At the top of its travel, the palletizer's carriage can touch the plate that holds the lift screw. We want something soft between them, one each side of the screw.

Datum is the plate's front edge and its flat underside. The carriage's upper edge is 20 mm thick and meets the plate from 11.5 mm behind the front edge to 8.5 mm in front of it. The pads' centres are 105 mm either side of the screw; bolt washers end 60 mm from it.

The carriage should stop 4 to 8 mm below the plate. It normally arrives at creep speed. At its torque limit the drive presses each pad with 12 kN. Rail oil may drip there. Make 40 a year, with no hardware underneath that could drop into the lift.

Rail oil rules out natural rubber, so the pad is NBR, die-cut from 5 mm sheet. At a light touch, that thickness puts the stop inside the 4 to 8 mm allowed.

It is 30 x 60 mm, with 3 mm corners. The 60 mm lies along the carriage's edge, from 75 to 135 mm off the screw's axis, clear of the washers. The 30 mm runs back from the plate's front edge. Only 11.5 mm of it is struck; the rest is area for adhesive, which holds the pad without screws.

A gentle touch is what it is for. Alone at the drive's torque limit, it would take 12,000 / (11.5 x 60) = 17 MPa, which squeezes the rubber hard and may cut it.

In such a jam the pad alone would also miss the 4 mm limit. With a compression modulus of about 10 MPa for this shape, 1 mm of squeeze takes only 10 x 1/5 = 2 MPa, or 1.4 kN a pad, against the drive's 12 kN. So steel takes the jam. The plate's designer is asked to weld a steel stop under the plate beside each pad, before the pads are glued on. It is milled to 4.2 mm thick, runs 30 mm back from the front edge, and lies from 140 to 180 mm off the screw's axis, which leaves 5 mm beside the pad for the weld. The model still lacks these steel stops, and until they are welded on, a jam misses the 4 mm limit.

The carriage then stops 4.2 mm below the plate. The pad is squeezed by 0.8 mm, at 10 x 0.8/5 = 1.6 MPa, and takes 1.1 kN. The other 10.9 kN press the steel with 10,900 / (11.5 x 40) = 24 MPa, which is little for mild steel. Rubber sheet that comes 0.5 mm thin still meets the carriage first. The pad must still be inspected after a jam, and how it recovers is still to be tested.

CAD program (build123d, mm):

```python
"""Head pad. The origin is the middle of its lower, struck face. The plate's underside is at z = 5 and its front edge at x = 15; y runs along that edge."""

from functools import cache
from build123d import *

RIGHT = (1, 0, 0)
FAR = (0, 1, 0)
UP = (0, 0, 1)
HEAD_PAD = (30, 60, 5)


def facing(at, way, across=None):
    """A place whose z looks along way."""
    return Plane(at, x_dir=across or (FAR if way[0] else RIGHT), z_dir=way).location


def plate(size, corner, at=(0, 0, 0), way=UP, mode=Mode.ADD):
    with BuildSketch(facing(at, way)) as outline:
        RectangleRounded(size[0], size[1], corner)
    extrude(outline.sketch, size[2], dir=way, mode=mode)


@cache
def make_head_pad():
    with BuildPart() as part:
        plate(HEAD_PAD, 3)  # the carriage's soft upper stop: it reaches 0.8 lower than the steel stop asked for beside it, which is to take a jam
    return part.part


result = make_head_pad()
```
